- Turns in the bottom of a sweet hopper and carries one sweet per quarter turn to a drop hole.
- Sweets: round, 12.5 to 14 mm.
- Datum: the turning axis and the floor's top. The drop hole is 18 mm across, at radius 32.
- Drive: a hexagon hub, 12 mm across flats, from 2.5 to 11.5 mm above the floor. 15 rpm, at most 0.45 N m, either way.
- Two screw heads, 1.65 high, stand on the floor at radius 8.5.
- Above: a plate with an 86 mm opening at 15 mm, then a hopper throat of 82 mm at 18 mm.
- A wiper plane lies 14 mm from the axis: soft flaps end at 18 mm; its middle, 38 wide, ends at 27 mm.
- The last sweets must not lie idle in the middle.
- Lifts off for washing. One a year.

Pockets, a drive socket and a sloped top in one piece: that is a print, in PETG, peak upward.

The disc sits 2.5 mm over the floor, clear of the screw heads, and is 12 mm thick. A pocket is thus 14.5 mm deep, and a 14 mm sweet lies just below the top, so a second one stands proud for the wiper. Four pockets of 16 mm at radius 32 pass every sweet, with a 1 mm chamfer as lead-in.

At 84 mm across, 2 mm of wall remains outside the pockets, and 1 mm at the chamfer's edge. The disc passes the 86 mm opening but not the 82 mm throat, so the hopper keeps it captive.

The peak rises 20 mm at about 45° from just inside the pockets, so sweets roll outward. In the wiper's plane it reaches 23.4 mm, 3.6 under the wiper's middle.

The hexagon socket is 12.4 mm across flats and 9 deep. The disc simply lifts off.

The part in FreeCAD (millimetres):

```python
"""Feed disc. Sits on the hexagon hub, captive under the hopper cone. Its peak stirs the heap and sheds the last sweets onto the pockets.

Origin: on the turning axis, at the disc's underside, 2.5 above the floor's top."""

import math

import FreeCAD as App
import Part
from FreeCAD import Vector

PLAY = 0.2  # on each side of the hub, and between the peak's foot and the chamfers
POCKETS, POCKET_R, POCKET_D, POCKET_LEAD = 4, 32, 16, 1
FEED_DISC_D = 84
FEED_DISC_H = 12
FEED_PEAK_H = 20
FEED_PEAK_D = 6
HUB_FLATS = 12
HUB_H = 9

disc = Part.makeCylinder(FEED_DISC_D / 2, FEED_DISC_H)
for i in range(POCKETS):
    a = 2 * math.pi * i / POCKETS
    at = Vector(POCKET_R * math.cos(a), POCKET_R * math.sin(a), -1)
    disc = disc.cut(Part.makeCylinder(POCKET_D / 2, FEED_DISC_H + 2, at))
pocket_rims = [e for e in disc.Edges
               if e.CenterOfMass.z > FEED_DISC_H - 0.01 and e.Length < math.pi * POCKET_D + 0.01]
disc = disc.makeChamfer(POCKET_LEAD, pocket_rims)

peak = Part.makeCone(POCKET_R - POCKET_D / 2 - POCKET_LEAD - PLAY, FEED_PEAK_D / 2, FEED_PEAK_H,
                     Vector(0, 0, FEED_DISC_H))
disc = disc.fuse(peak).removeSplitter()

hub_r = (HUB_FLATS / 2 + PLAY) / math.cos(math.pi / 6)
corners = [Vector(hub_r * math.cos(math.radians(a)), hub_r * math.sin(math.radians(a)), 0)
           for a in range(30, 390, 60)]
hub = Part.Face(Part.makePolygon(corners + corners[:1])).extrude(Vector(0, 0, HUB_H))
disc = disc.cut(hub)

result = disc
Part.show(result)
```
